Where a robot's cables bend through the shoulder, they'd rub on a ring of screw heads. Give them something smooth to lie against. It turns with the lower arm.

Datum is the shoulder axis, with x towards the elbow and y forward. The heads are twelve M16 on 112 mm radius, 24 mm across. Three standoffs with M6 threads stand at 140 mm radius, at 70, 160 and 250 degrees; their ends are level, 7 mm beyond the heads. The arm's walls limit the room: one at x = 135, and one behind that slants from (10, -147) to (135, -94). In front, the arm's neck reaches in as far as a corner at (106, 126). Elsewhere it's open.

The load is only the push of the cables. Oil mist, 1,500 a year.

Nothing here needs depth, because the standoffs already clear the screw heads. A flat plate does the job: mild steel, 3 mm, laser-cut and painted. The laser follows any outline without a tool.

The heads reach out to 112 + 12 = 124 mm. The plate's edge comes no nearer to the axis than 128 mm, so every head is covered. Towards the elbow it stops there, 7 mm short of the wall. Its front corner is cut off at a slant, and clears the neck by 13 mm. Along the slanting rear wall the edge runs nearly parallel to it, about 11 mm away. On the open sides the plate grows to about 150 mm and more, to take in the three 6.6 mm screw holes. Large corner radii, up to 148 mm, leave no point there for a cable to catch on as the arm swings.

The laser leaves the rim's edges square, and they would chafe a cable that slides over them. So on the cables' side, z = 0 in the model, the rim is rounded to 1 mm before painting. The heads of the three M6 screws stand on that side too. Cap heads would be 6 mm high, so use button heads, which are domed and 3.3 mm high.

The model, in build123d:

```python
"""Guide disc."""

from collections import namedtuple
from math import acos, cos, radians, sin, tan
from build123d import *

Z = Vector(0, 0, 1)
Flat = namedtuple("Flat", "thick outline holes")  # holes: (x, y, d) or an outline


def polar(r, angle, centre=(0, 0)):
    return centre[0] + r * cos(radians(angle)), centre[1] + r * sin(radians(angle))


def corners(points):
    """An outline as (start, middle, end) of each corner, from points (x, y) or (x, y, radius)."""
    path = []
    for before, here, after in zip([points[-1], *points], points, [*points[1:], points[0]]):
        p = Vector(here[:2])
        if len(here) < 3:
            path.append((p, None, p))
            continue
        a, b = (Vector(before[:2]) - p).normalized(), (Vector(after[:2]) - p).normalized()
        half = acos(a.dot(b)) / 2
        path.append((p + a * (here[2] / tan(half)), p + (a + b).normalized() * (here[2] / sin(half) - here[2]), p + b * (here[2] / tan(half))))
    return path


GUIDE_SPOTS = [polar(140, a) for a in (70, 160, 250)]
GUIDE_DISC = Flat(3, corners([(128, -85, 12), (128, 85, 12), (62, 152, 60), (-152, 152, 148), (-152, -152, 110), (-20, -148, 60)]), [(*p, 6.6) for p in GUIDE_SPOTS])
CUT = Mode.SUBTRACT


def sketch(outline, plane=Plane.XY):
    """The face inside an outline, or inside a circle (x, y, d)."""
    with BuildSketch(plane) as face:
        if isinstance(outline, tuple):
            with Locations(outline[:2]):
                Circle(outline[2] / 2)
        else:
            with BuildLine():
                for (start, middle, end), following in zip(outline, [*outline[1:], outline[0]]):
                    if middle is not None:
                        ThreePointArc(start, middle, end)
                    Line(end, following[0])
            make_face()
    return face.sketch


def cut_out(flat):
    extrude(sketch(flat.outline), flat.thick, dir=Z)
    extrude([sketch(hole).face() for hole in flat.holes], flat.thick, dir=Z, mode=CUT)


with BuildPart() as plate:
    cut_out(GUIDE_DISC)
    fillet(plate.faces().sort_by(Axis.Z)[0].outer_wire().edges(), 1)  # the rim on the cables' side

result = plate.part
```
